Two tall tube portals stand on the corners of a welded vehicle chassis. Each leg needs a foot by which the portal can be taken off again. Sizes are from the chassis' outer corner.
- The leg is a 100 mm square tube, flush with both outer faces. It stays on the foot for good.
- The pad under the foot is 150 x 150 mm and 20 mm thick, with three M16 threads at (125, 58), (58, 125) and (125, 125).
- In its nominal place, nothing may stand out past the chassis' two outer faces.
- Portal and chassis are separate weldments, so the legs can land up to 2 mm from their places.
- A leg carries about 50 kg, centred 1.5 m up, and stops at up to 2.1 m/s², when the brakes fall in on the empty vehicle.
- Thick hardened washers, 30 mm across, are available.
- 80 feet a year.

All the screws have to sit on the two inner sides, because the leg is flush with the outer ones. The foot is a 150 mm square of 12 mm S355, matching the pad below, with its three holes in the L-shaped strip that the leg leaves free. A 30 mm washer is then 10 mm clear of the tube in the nominal place, and still about 7.5 mm with the foot shifted by 2 mm, which leaves room for the weld.

Two weldments never agree exactly. The holes are 20 mm for M16 screws, so the foot can shift 2 mm any way before it is tightened. The hardened washers bridge the oversize holes.

Stopping puts 50 x 2.1 x 1.5, or about 160 N m, into a leg, which is little for three M16 screws and a 12 mm plate. The outline and the holes are laser-cut in one go, and one shape serves all four corners.

CAD program (CadQuery, mm):

```python
"""Portal foot."""

import cadquery as cq

PORTAL_WALL = 3
FOOT_W, FOOT_T = 150, 12
FOOT_SCREWS = [(125, 58), (58, 125), (125, 125)]  # from the outer corner
FOOT_HOLE = 20


def corner_plate(t, hole):
    return (
        cq.Workplane("XY")
        .box(FOOT_W, FOOT_W, t, centered=False)
        .edges("|Z")
        .fillet(2 * PORTAL_WALL)
        .cut(cq.Workplane("XY").pushPoints(FOOT_SCREWS).circle(hole / 2).extrude(t))
    )


def make_portal_foot():
    return corner_plate(FOOT_T, FOOT_HOLE)


result = make_portal_foot()
```
